A hand lever drives the spool of an air valve. Heights count from its pivot.
- Pivot: hardened 3 mm pin in a slot 8.1 mm wide. The slot's ends lean 13.9° from upright and stop the lever at 18.8° each way; they end 11.5 mm up.
- Spool: axis 10.5 mm below the pivot, 8 mm upright eye from 9.3 to 16.5 mm below the pivot, stroke ±4 mm, up to 125 N. The lever must not lift it.
- Collar above the slot: opening 17.6 mm wide at 16 mm up.
- Rubber cuff, 7.4 mm free bore, grips the lever from 27 to 31 mm up.
- Ball knob: 18 mm high, M6 thread 9 mm deep, ball centre 8 mm above its seat. Its top may stand 80 mm up.
- Hand force below 30 N; must survive 200 N at the stop.
- 3,000 a year.

A 4 mm stroke at 18.8° needs an arm of 4 / sin 18.8° = 12.4 mm. The lower end is a 7.9 mm ball, so it can tilt and slide in the eye without lifting the spool.

The knob seats at 54 mm, which puts its centre at 62 mm. At full swing 125 N on the spool then takes 125 × 11.7 / 62 = 24 N by hand.

Above the pivot the lever tapers from 8 to 5.6 mm over 14 mm. That is 4.9° a side, so at 18.8° its flank lies flat on the 13.9° stop. The neck also clears the collar by about 0.4 mm, where a straight 8 mm bar would hit it. The neck is the weakest section: 200 N × 44 mm bends it to 510 MPa. Tempered 42CrMo4, with a yield of about 900 MPa, carries that.

It is turned from 8 mm bar, cross-drilled, reamed to 3.05 mm and zinc-plated. The M6 stud has a thread relief so the knob tightens on the shoulder.

The model, in CadQuery:

```python
"""Lever."""

from math import radians, sqrt, tan
import cadquery as cq

LEVER_D, LEVER_TOP = 8, 54
ARM, TIP_D, TIP_END, STEM_D, STEM_TOP, HUB = 12.4, 7.9, 3, 5.4, -7.5, 4  # ball tip
SLIM_D, SLIM_FROM, SLIM_TO, SHANK_FROM = 5.6, 18, 20, 24  # clears the collar at full swing
TIP = (sqrt(TIP_D**2 / 4 - TIP_END**2), -ARM - TIP_END)  # radius and height at both ends of the ball
STEM = (STEM_D / 2, -ARM + sqrt(TIP_D**2 - STEM_D**2) / 2)
SHANK = [(STEM_D / 2, STEM_TOP), (LEVER_D / 2, -HUB), (LEVER_D / 2, HUB), (SLIM_D / 2, SLIM_FROM), (SLIM_D / 2, SLIM_TO), (LEVER_D / 2, SHANK_FROM)]
CENTRE_DEPTH = 1.5  # the tip keeps its 60 degree centre hole
PIVOT_BORE = 3.05  # reamed to run on the standard pin
KNOB_M = 6
KNOB_STUD, RELIEF_D, RELIEF_L = 8, 4.6, 2

lever = (
    cq.Workplane("XZ")
    .moveTo(*TIP)
    .threePointArc((TIP_D / 2, -ARM), STEM)
    .polyline(
        [*SHANK, (LEVER_D / 2, LEVER_TOP), (0, LEVER_TOP),
         (0, TIP[1] + CENTRE_DEPTH), (CENTRE_DEPTH * tan(radians(30)), TIP[1])],
        includeCurrent=True,
    )
    .close()
    .revolve(360, (0, 0), (0, 1))
)
lever = (
    lever.faces(">Z").workplane().circle(RELIEF_D / 2).extrude(RELIEF_L)
    .faces(">Z").workplane().circle(KNOB_M / 2).extrude(KNOB_STUD - RELIEF_L)
    .faces(">Z").edges().chamfer((KNOB_M - RELIEF_D) / 2)
)
pivot = cq.Workplane("XZ").circle(PIVOT_BORE / 2).extrude(LEVER_D, both=True)

result = lever.cut(pivot)
```
